Please design the piece of the load wheel's hood that covers the tread. It keeps feet and pallet splinters off the tread, and joins the hood's two upright plates, which stand 132 mm apart and will be cut to suit it. From 164 mm above the floor downward the outer plate leans 6° outward; behind the wheel the inner one ends 15 mm above the axle.

From the wheel's axle: the tyre is 343 mm in diameter and 114 mm wide, centred between the plates. The truck's outrigger begins 202 mm behind the axle, and the hood must lift straight up past it. Forwards, nothing may stand more than 190 mm ahead of the axle, but the tread should be covered to at least 170 mm ahead. Behind the wheel the guard goes down to 100 mm above the floor or lower; the axle is 171.5 mm up.

Somebody will stand on it: 1 kN on a width of 100 mm. Two per truck, 400 a year.

I put the outer radius at 198 mm, which leaves 4 mm to the outrigger. With 5 mm strip the inside is at 193 mm, so the tyre has 21.5 mm round it for splinters and film to fall clear.

The arc runs from level with the axle at the rear, over the top, to 180 mm ahead. At the rear a straight foot goes on down for 80 mm and ends 91.5 mm above the floor. Being straight and upright, it slides past the outrigger when the hood is lifted.

A person's 1 kN in the middle of the 132 mm between the plates gives 33 N·m. On 100 x 5 mm that is 79 MPa, fine for S235. The blank is a plain strip, 132 mm wide and about 610 mm long, rolled to one radius and welded to both plates down to about the axle's height. Below that the foot hangs free: the inner plate has ended, and the outer one leans away from it, by 7.6 mm at the foot's end. One radius means one setting of the rolls.

The part in build123d (millimetres):

```python
"""Hood band."""

import math
from build123d import *

SIDE = Plane.XZ
HOOD_R = 198
HOOD_T = 5
HOOD_BACK_T = 8
HOOD_Y = 700
HOOD_FRONT = -180
HOOD_FOOT = 80
TRACK_W = 75
TRACK_Y = 480
TRACK_BACK = TRACK_Y + TRACK_W
HOOD_END = math.degrees(math.acos(HOOD_FRONT / HOOD_R))  # where the hood stops, measured from the rear
HOOD_W = HOOD_Y - HOOD_T - TRACK_BACK - HOOD_BACK_T

with BuildPart() as part:
    with BuildSketch(SIDE):
        with BuildLine():
            outer, inner = (CenterArc((0, 0), r, 0, HOOD_END) for r in (HOOD_R, HOOD_R - HOOD_T))
            Line(outer @ 1, inner @ 1)
            Polyline(outer @ 0, (HOOD_R, -HOOD_FOOT), (HOOD_R - HOOD_T, -HOOD_FOOT), inner @ 0)
        make_face()
    extrude(amount=HOOD_W / 2, both=True)

result = part.part
```
